Seal the moving vane of an air actuator against its chamber, in both directions, at up to 1.0 MPa and 60 °C. Sizes in mm from the shaft axis and mid-height.

- Chamber: bore 33, height 31, corner radius 2. It is split at mid-height, where the radius grows by 0.3, tapering off over 1.1 above and below. The shaft leaves through 8.2 holes in floor and roof, whose edges have a 0.3 chamfer.
- Shaft: 8, with a hub 10 across and 28.6 high. A fixed seal rubs on the hub, so its round side must stay bare except at the blade.
- Blade: steel, 3 thick, 28 high, from 6 to 15 out, with outer corners of 1.5 radius; its 2.8 tongue fills the hub's slot.
- Stops: two flat faces that meet a vane 5 thick, 135° either side of the middle. Each blow is up to 0.02 J.

Air must not pass over the hub's ends either. The unit runs greased; we make 20,000 a year.

Loose seals would need grooves in a 3 mm blade, so I vulcanise nitrile rubber straight onto blade and shaft.

The rubber makes the vane 5 mm thick. The 1 mm on each flank is the bumper at the stops. This body stays 0.3 mm clear of the chamber, and only a 1 mm wide lip along its middle touches. The lip stands 0.2 mm over the chamber's size, on 1.7 mm of rubber, so it is squeezed 12% with little friction. At mid-height it swells to fill the vee at the seam, with a rounded tip.

At each end of the hub sits a flat ring, 1.4 mm thick in a 1.2 mm gap, which closes the way over the hub. Apart from the vane's root, the hub's round side stays bare.

The mould opens along the vane, so one half forms the whole lip, without flash or undercut on the sealing edge. The halves do meet across the flat faces of both rings, which seal too, so flash there must be trimmed flush.

The part in CadQuery (millimetres):

```python
"""Vane seal."""

from math import radians, tan
import cadquery as cq

lower_h = 22
upper_h = 18
bore_d = 33
half_depth = 15.5
bore_corner_r = 2
bore_lead = (0.3, 1.1)  # across and along, 15 degrees; the lip swells to fill the vee that this leaves at the seam
land_t = 1  # between chamber and gland
gland_h = 2
backup_t = 0.5
bearing_w = 5
snap_ring_t = 0.8
snap_groove_d = 7.6  # the groove of DIN 471
snap_groove_w = 0.9
end_play = 0.1  # in all; the rubber centres the shaft in it
shaft_d = 8  # for hubs and couplings with an 8 H7 bore
shaft_play = 0.01  # g6: it slides into the bearings
long_end = 22
short_end = 13
end_chamfer = 0.5
centre_hole_d = 2.4
centre_angle = 60
flat_depth = 1
long_flat_l = 12
short_flat_l = 8
hub_d = 10  # bare and ground: the fixed seal runs on it
hub_h = 28.6
relief_d = 7.8
relief_w = 0.5
relief_ramp = 0.4
slot_depth = 4
slot_lead = 0.5
blade_t = 3
blade_reach = 15  # from the axis
blade_heel = 6  # from the axis
blade_h = 28
blade_corner_r = 1.5
tongue_t = 2.8
tongue_h = 24
tongue_grip = 0.03
vane_t = 5
vane_gap = 0.3
lip_w = 1
lip_r = 0.45
lip_squeeze = 0.2
swell_r = 1.5  # rounds the swell at the seam
groove_corner_r = 0.5
plate_t = 7.5
chamber_h = 2 * half_depth
gland_z = half_depth + land_t  # these from the seam, which is the middle of the chamber
backup_z = gland_z + gland_h
bearing_z = backup_z + backup_t
snap_ring_z = bearing_z + bearing_w + end_play / 2
seam_z = short_end + lower_h
shaft_top = upper_h + plate_t + long_end
shaft_bottom = -seam_z
ground_d = shaft_d - shaft_play
slot_w = tongue_t - tongue_grip
slot_l = tongue_h - tongue_grip
slot_floor = hub_d / 2 - slot_depth


def shaft_end_points(end):
    """One end of the shaft from the hub outward: shoulder, relief, seat for O-ring and bearing, snap ring's groove and centre hole."""
    shoulder, groove = hub_h / 2, snap_ring_z + snap_ring_t
    return [(hub_d / 2, shoulder), (relief_d / 2, shoulder), (relief_d / 2, shoulder + relief_w), (ground_d / 2, shoulder + relief_w + relief_ramp),
            (ground_d / 2, groove - snap_groove_w), (snap_groove_d / 2, groove - snap_groove_w), (snap_groove_d / 2, groove), (ground_d / 2, groove),
            (ground_d / 2, end - end_chamfer), (ground_d / 2 - end_chamfer, end), (centre_hole_d / 2, end), (0, end - centre_hole_d / 2 / tan(radians(centre_angle / 2)))]


def make_vane_shaft():
    """The middle of the chamber is z = 0; slot and flats point to +y."""
    lower = [(r, -z) for r, z in reversed(shaft_end_points(-shaft_bottom))]
    shaft = (
        cq.Workplane("XZ")
        .polyline(lower + shaft_end_points(shaft_top))
        .close()
        .revolve(360, (0, 0, 0), (0, 1, 0))
    )
    # slot for the blade
    slot = cq.Workplane("ZX").workplane(offset=slot_floor).slot2D(slot_l, slot_w).extrude(slot_depth)
    lead = (
        cq.Workplane("ZX")
        .workplane(offset=hub_d / 2 - slot_lead)
        .slot2D(slot_l, slot_w)
        .extrude(2 * slot_lead, taper=-45)
    )
    long_flat = cq.Workplane(origin=(0, shaft_d / 2, shaft_top - long_flat_l)).box(
        shaft_d, 2 * flat_depth, long_flat_l, centered=(True, True, False)
    )
    short_flat = cq.Workplane(origin=(0, shaft_d / 2, shaft_bottom)).box(
        shaft_d, 2 * flat_depth, short_flat_l, centered=(True, True, False)
    )
    return shaft.cut(slot).cut(lead).cut(long_flat).cut(short_flat)


def make_vane_blade():
    """About the shaft's origin."""
    tongue = (
        cq.Workplane("ZX")
        .workplane(offset=slot_floor)
        .slot2D(tongue_h, tongue_t)
        .extrude(blade_heel - slot_floor)
    )
    return (
        cq.Workplane(origin=(0, blade_heel, 0))
        .box(blade_t, blade_reach - blade_heel, blade_h, centered=(True, False, True))
        .edges("|X and >Y")
        .fillet(blade_corner_r)
        .union(tongue)
    )


def room_section(grow, near=hub_d / 2, swell=False):
    """The room between hub and bore, as (radius, z), grown all round; with swell it follows the lead-ins at the seam."""
    across, along = bore_lead
    far, end = bore_d / 2 + grow, half_depth + grow
    vee = [(far, -along), (far + across, 0), (far, along)] if swell else []
    points = [(near - grow, -end), (far, -end), *vee, (far, end), (near - grow, end)]
    room = (
        cq.Sketch()
        .polygon(points + points[:1])
        .vertices("(>Y or <Y) exc <X")
        .fillet(max(bore_corner_r + grow, groove_corner_r))
        .reset()
    )
    if swell:
        at_seam = cq.selectors.BoxSelector((0, -2 * along, -1), (2 * far, 2 * along, 1))
        room = room.vertices(at_seam).fillet(swell_r).reset()
    return room


def vane_jacket():
    """The outside of the rubber: the vane, a lip round its three free edges, and at each end of the hub a ring that presses on floor or roof."""
    lip = (
        cq.Workplane("YZ")
        .placeSketch(room_section(lip_squeeze, near=0, swell=True))
        .extrude(lip_w / 2, both=True)
        .faces("|X")
        .edges("not <Y")
        .fillet(lip_r)
    )
    vane = cq.Workplane().box(vane_t, bore_d, chamber_h, centered=(True, False, True))
    return (
        cq.Workplane("YZ")
        .placeSketch(room_section(-vane_gap, near=0))
        .revolve(360, (0, 0, 0), (0, 1, 0))
        .intersect(vane)
        .union(cq.Workplane().cylinder(chamber_h + 2 * lip_squeeze, hub_d / 2))
        .union(lip)
    )


result = vane_jacket().cut(make_vane_shaft()).cut(make_vane_blade())
```
